At each end of a row of four AA cells, a contact passes the current to a wire. The same piece serves both ends: one meets a cell's pip, the other carries a soldered coil spring for a cell's flat end.

- It slides up into a pocket in the bay's end wall until it meets the roof. The pocket is 13.6 mm wide and 0.45 mm deep; lips at its sides leave 11.4 mm open to the cell.
- Measured down from the roof: cell axis 7.4 mm, pocket's end 14.4 mm.
- Coil spring: 5.4 mm outside, 4.4 mm inside, on the cell's axis.
- The roof is 1.8 mm thick, with a slot 3.2 x 1.1 mm over the contact's middle for the connection to a 0.9 mm wire.
- Force on the pip: 3 to 5.4 N. Current: 0.15 A.
- It must stay put when cells are changed.
- 400,000 a year.

Stamped and bent from 0.3 mm spring steel and nickel plated, this is one strip part with no joints of its own. The plate is 13.2 x 14.2 mm, so it slides freely in the pocket. Barbs bring it to 14.0 mm across near the top, and they bite about 0.2 mm into each side.

For the pip, a tongue 2.3 mm wide is cut free in the middle and bent up by 25°. Its tip stands 0.9 mm above the plate's face. At 5.4 N on its tip, 2.2 mm from the root, the stress is 5.4 x 2.2 / (2.3 x 0.3² / 6) = 345 MPa, which spring steel bears.

The window round the tongue is 3.2 x 2.9 mm. It fits just inside the coil spring's 4.4 mm bore, so the spring has flat plate all round to be soldered to.

A tab 2.6 mm wide passes through the roof, with a 1 mm hole above it for the wire.

CAD program (CadQuery, mm):

```python
"""End contact. y = 0 is the plate's lower edge, and y runs up to the bay's roof at CONTACT_H; z = 0 is the plate's back, and the tongue rises toward +z."""

from math import cos, radians, sin
import cadquery as cq

AA_PITCH = 14.8
CONTACT_T = 0.3
CONTACT_H = 14.2
CONTACT_W = 13.2
BARB, BARB_L, BARB_AT = 0.4, 1.6, 11.0  # on both edges; they bite into the pocket's sides
LEAF_W, LEAF_L, LEAF_ROOT, LEAF_ANGLE, LEAF_BEND_R, LEAF_GAP = 2.3, 1.9, 5.3, 25, 1.2, 0.45  # the ramp that a cell's pip bears on
TAB_W, TAB_L, TAB_HOLE = 2.6, 3.8, 1.0
LEAF_K = 0.5
LEAF_FLAT = radians(LEAF_ANGLE) * (LEAF_BEND_R + LEAF_K * CONTACT_T) + LEAF_L
leaves = [0]
tab = True

width, half = CONTACT_W + AA_PITCH * (len(leaves) - 1), LEAF_W / 2
a, r = radians(LEAF_ANGLE), LEAF_BEND_R
arc = lambda radius, angle: (LEAF_ROOT + radius * sin(angle), r + CONTACT_T - radius * cos(angle))
tip = lambda radius: (arc(radius, a)[0] + LEAF_L * cos(a), arc(radius, a)[1] + LEAF_L * sin(a))
leaf = (
    cq.Workplane("YZ")
    .moveTo(*arc(r, 0))
    .threePointArc(arc(r, a / 2), arc(r, a))
    .lineTo(*tip(r))
    .lineTo(*tip(r + CONTACT_T))
    .lineTo(*arc(r + CONTACT_T, a))
    .threePointArc(arc(r + CONTACT_T, a / 2), arc(r + CONTACT_T, 0))
    .close()
    .extrude(half, both=True)
)

barbs = (
    cq.Workplane("XY")
    .polyline([(-width / 2 - BARB, BARB_AT), (width / 2 + BARB, BARB_AT), (width / 2, BARB_AT + BARB_L), (-width / 2, BARB_AT + BARB_L)])
    .close()
    .extrude(CONTACT_T)
)
contact = (
    cq.Workplane("XY")
    .box(width, CONTACT_H, CONTACT_T, centered=(True, False, False))
    .edges("|Z")
    .fillet(0.5)
    .union(barbs)
)
if tab:
    lug = (
        cq.Workplane("XY")
        .box(TAB_W, TAB_L, CONTACT_T, centered=(True, False, False))
        .translate((0, CONTACT_H, 0))
    )
    hole = (
        cq.Workplane("XY")
        .center(0, CONTACT_H + TAB_L - TAB_W / 2)
        .circle(TAB_HOLE / 2)
        .extrude(CONTACT_T)
    )
    contact = contact.union(lug).cut(hole)

window = (
    cq.Workplane("XY")
    .box(LEAF_W + 2 * LEAF_GAP, LEAF_FLAT + LEAF_GAP, CONTACT_T, centered=(True, False, False))
    .translate((0, LEAF_ROOT, 0))
)
for x in leaves:
    contact = contact.cut(window.translate((x, 0, 0))).union(leaf.translate((x, 0, 0)))

result = contact
```
